- Fills the room between a forearm's end face and the inner ring of a wrist bearing, and gives the seal its running surface.
- Datum: the forearm's end face. A 1 mm shim lies on it, and the bearing's inner ring begins at 20.75 mm.
- Shaft through the middle: 59.98 mm.
- Seal: 75 x 100 x 10 mm, fixed in the wrist housing, from 4.5 to 14.5 mm.
- Beyond the seal the bearing's cage turns. The abutment diameter there is 70 mm.
- The shaft's nut clamps the stack; allow 60 kN.
- Grease on one side of the seal, cardboard dust on the other.
- 200 a year.

A single stepped ring does both jobs, so the seal doesn't run on the shaft and wear stays on a cheap part. It is turned and bored from C45 tube and faced to 19.75 mm, which fills the gap behind the 1 mm shim. The shim sets the preload, so every spacer can have the same length.

The wide part is 13.5 mm long, lead-in included, and reaches exactly to the seal's inner end. Behind the lead-in it is 75 mm across, the seal's size. Turning alone leaves this surface soft, and with a spiral that can carry grease past the lip; the dust would soon wear a groove in it. So it is induction-hardened to at least 55 HRC and then plunge-ground to Ra 0.2 to 0.8 µm. Then the ring steps down to 70 mm, so the bearing's cage turns free. The ring goes in from the bearing's side, wide end first, so the wide end's edge has to open the lip. A plain chamfer of 1 mm at 45° would leave 73 mm across, 2.5 mm more than the 70.5 mm that a seal of this size wants, and could catch the lip. So the lead-in is 2.25 mm deep at 20° to the axis. That makes it 6.2 mm long, which still ends short of the lip's track.

The bore is 60.1 mm and slides over the shaft. At the narrow end about 600 mm² carry the clamp: 60 kN gives 100 MPa.

The model, in build123d:

```python
"""Wrist spacer. z = 0 is its face on the shim, 1 mm from the forearm's end face; z points toward the bearing."""

from typing import NamedTuple
from build123d import *

class Turned(NamedTuple):
    """A round piece from z = 0 up: steps (diameter, up to z) outside and inside, and grooves (root diameter, from, to)."""
    outside: list
    inside: list = []
    grooves: list = []
    lead: float = 1


PLAY = 0.1
# The seal runs on the 75: induction-hardened to at least 55 HRC, then plunge-ground to Ra 0.2 to 0.8 microns
WRIST_SPACER = Turned([(75, 13.5), (70, 19.75)], [(60 + PLAY, 19.75)])
LEAD_IN = (70.5, 6.2)  # the wide end opens the seal's lip, at 20 degrees to the axis: diameter at the face, and length


def spun(points, radii={}):
    """A half section (r, z) revolved about z; radii rounds corners by their number."""
    with BuildPart() as body:
        with BuildSketch(Plane.XZ) as section:
            Polygon(*points, align=None)
            for k, r in radii.items():
                fillet(section.vertices().sort_by_distance((*points[k], 0))[0], r)
        revolve(axis=Axis.Z)
    return body.part


def tube(d, outside, z0, z1):
    return spun([(d / 2, z0), (outside / 2, z0), (outside / 2, z1), (d / 2, z1)])


def cut(*shapes):
    add(list(shapes), mode=Mode.SUBTRACT)


def profile(steps, lead, way):
    """The line of a turned piece's outside (way = 1) or inside (-1), with a chamfer on each edge that stands out."""
    points, z = [], 0
    for k, (d, to) in enumerate(steps):
        before, after = (0 <= j < len(steps) and (steps[j][0] - d) * way > -2 * lead - 0.5 for j in (k - 1, k + 1))
        points += [(d / 2, z)] if before or not d else [(d / 2 - way * lead, z), (d / 2, z + lead)]
        points += [(d / 2, to)] if after or not d else [(d / 2, to - lead), (d / 2 - way * lead, to)]
        z = to
    return points


def turned(piece):
    length = piece.outside[-1][1]
    add(spun(profile(piece.outside, piece.lead, 1) + profile(piece.inside or [(0, length)], piece.lead, -1)[::-1]))
    for root, z0, z1 in piece.grooves:
        cut(tube(root, root + 10, z0, z1))


with BuildPart() as piece:
    turned(WRIST_SPACER)
    face, wide = LEAD_IN[0] / 2, WRIST_SPACER.outside[0][0]
    cut(spun([(face, 0), (wide - face, 0), (wide - face, 2 * LEAD_IN[1])]))  # the slope runs on as far again outside the ring

result = piece.part
```
